Each wing of a foam drone slides onto carbon tubes and needs something to stop it sliding off. This part stays in the wing and is gripped by a screw in the body.

Datum: the screw's axis, with distances outward along the span; height zero is the top of the body's seat.

- The body has a flat plywood seat. An M4 screw comes up through it from below and enters an M4 lock nut, 7 mm across flats and 5 mm high, which must stay with the wing and not turn.
- Two root ribs stand from 19 to 23 mm. Their opening is 19.2 mm wide, from 0.6 mm below to 8.6 mm above height zero. Part and nut pass through it together.
- Beyond 23 mm lies wing foam, free for 60 mm outward and 45 mm to each side. The part is fixed there for good.
- A 0.4 kg wing jolted sideways at 10 g pulls with 40 N.
- The wing is fitted daily in the field, so the part must find its seat by itself.
- 2,000 a year, two per aircraft.

The 40 N pull is small for plastic but large for foam, so the part is a narrow tongue on a broad tab. The tab is 36 x 44 x 3 mm, with two 12 mm holes for the glue to key through. Both faces together give about 2,700 mm², and the bond sees 0.015 MPa.

The tongue is 18 mm wide, which leaves 0.6 mm a side in the ribs. At the 4.5 mm screw hole its section, without the boss, is 13.5 x 3 mm, so the pull causes 1 MPa at most. Clamping by the screw is the harder duty, and glass-filled nylon, PA6-GF30, creeps less under it than plain nylon.

A round boss on top keeps the nut from turning, in a hexagon 3 mm deep. The hexagon is 7.2 mm across flats, 0.2 mm wider than the nut, and open above, so the screw could push the nut out from below. The nut must therefore be glued in, with its thread kept clean. The nut's top comes to 8 mm, 0.6 mm under the opening's edge. A ramp 3.5 mm long and 1.2 mm high under the tip lifts the tongue onto its seat.

Injection moulding forms the boss, hexagon and ramp in one shot, and 2,000 a year carry a small mould.

The part in CadQuery (millimetres):

```python
"""Wing lock. A tab bonded into the wing behind its root rib; its tongue carries a captive nut into the body."""

import math

import cadquery as cq

ROOT_Y = 200
RIB_T = 2
WING_Y = ROOT_Y + RIB_T
BOND = 0.2
PLY = 3
LOCK_Y = 179
LOCK_W = 44
LOCK_L = 36
TONGUE_W = 18
TONGUE_RAMP = (3.5, 1.2)

neck = WING_Y - LOCK_Y

plate = (
    cq.Workplane("XY", origin=(neck + LOCK_L / 2, 0, 0))
    .rect(LOCK_L, LOCK_W)
    .extrude(PLY)
    .edges("|Z")
    .fillet(3)
)
keys = (
    cq.Workplane("XY", origin=(neck + LOCK_L / 2, 0, 0))
    .pushPoints([(0, -11), (0, 11)])
    .circle(6)
    .extrude(PLY)
)  # the glue keys through
tongue = (
    cq.Workplane("XY", origin=(neck / 2, 0, 0))
    .slot2D(neck + TONGUE_W, TONGUE_W)
    .extrude(PLY)
)
ramp = (
    cq.Workplane("XZ")
    .polyline([
        (-TONGUE_W / 2, 0),
        (TONGUE_RAMP[0] - TONGUE_W / 2, 0),
        (-TONGUE_W / 2, TONGUE_RAMP[1]),
    ])
    .close()
    .extrude(TONGUE_W, both=True)
)  # leads it onto its seat
boss = cq.Workplane(obj=cq.Solid.makeCone(6.3, 6.1, 3, pnt=cq.Vector(0, 0, PLY)))
nut = (
    cq.Workplane("XY", origin=(0, 0, PLY))
    .polygon(6, (7 + BOND) / math.cos(math.pi / 6))
    .extrude(3)
)  # ISO 10511 M4

result = (
    plate.cut(keys)
    .union(tongue)
    .cut(ramp)
    .union(boss)
    .cut(nut)
    .faces(">Z")
    .workplane(origin=(0, 0, 0))
    .hole(4.5)
)
```
